This strip closes the gap between a fixed window frame and its outward-opening sash, along the top and the bottom. Each length is 534 mm, and two per window make 120,000 a year. Each end butts against the side of an upright seal of the same section and is glued to it, so that the corners are closed too.

It mounts in a groove in the frame. The groove's face is 7 mm wide. Its mouth is 2.4 mm wide through lips 1 mm thick, and the cavity behind them is 4.4 mm wide and 2 mm deep. When the window is latched, the sash's flat face stands 4 mm from the groove's face, and it can move out by about 1 mm in a gale without losing contact.

A single hand latch squeezes the seal all round the window, so it may push back with no more than 120 N a metre. Rain, sun and steam reach it. A caretaker must be able to change it from the front without tools.

The seal has to be soft over a long squeeze, which points to a hollow bulb rather than a solid strip. It is extruded in closed-cell EPDM sponge, which stands weather, and cut to length.

The bulb is 7 mm wide to match the groove's face and 6 mm high, so the latched sash flattens it by 2 mm. If the sash moves out by 1 mm, 1 mm of squeeze is left. The wall is 1 mm, and the front corners are rounded at 3.2 mm so that the bulb meets the sash on a curve. I estimate 40 to 110 N a metre, to be tested.

The foot is a denser compound, extruded together with the bulb. A 2 mm neck passes the mouth, and a 3.6 mm arrowhead catches 0.6 mm behind each lip. Its tapered point lets it be pressed in from the front, and it pulls out the same way. The glued ends are a weak spot here: the glue can hold better than the sponge, so a strip pulled out alone may tear the 1 mm wall of the upright seals. The caretaker must therefore change all four seals as one ring, supplied with its corners already glued.

The model, in CadQuery:

```python
"""Sill seal."""

import cadquery as cq

SIZE = 600
JAMB_FIN = 33
FIN_Y = 10
SEAL_W, SEAL_H, SEAL_T, SEAL_Y = 7, 6, 1, FIN_Y + 5  # sponge, drawn free; the shut sash flattens it by 2, with 40 to 110 N a metre
SEAL_L = SIZE - 2 * JAMB_FIN


def bulb(inset):
    return (
        cq.Workplane("YZ", origin=(-SEAL_L / 2, SEAL_Y + SEAL_H / 2, 0))
        .rect(SEAL_H - 2 * inset, SEAL_W - 2 * inset)
        .extrude(SEAL_L)
        .edges("|X and >Y")
        .fillet(3.2 - inset)
    )


def seal_bar():
    """A hollow sponge bulb, co-extruded with a dense arrowhead foot that is pressed in from the front, about the groove's middle.

    The groove's face lies at y = SEAL_Y, as y counts from the frame's face on the room side."""
    foot = (
        cq.Workplane("YZ", origin=(-SEAL_L / 2, 0, 0))
        .polyline([
            (SEAL_Y, -1),
            (SEAL_Y, 1),
            (SEAL_Y - 1, 1),
            (SEAL_Y - 1, 1.8),
            (SEAL_Y - 2.7, 0.6),
            (SEAL_Y - 2.7, -0.6),
            (SEAL_Y - 1, -1.8),
            (SEAL_Y - 1, -1),
        ])
        .close()
        .extrude(SEAL_L)
    )
    return bulb(0).cut(bulb(SEAL_T)).union(foot)


result = seal_bar()
```
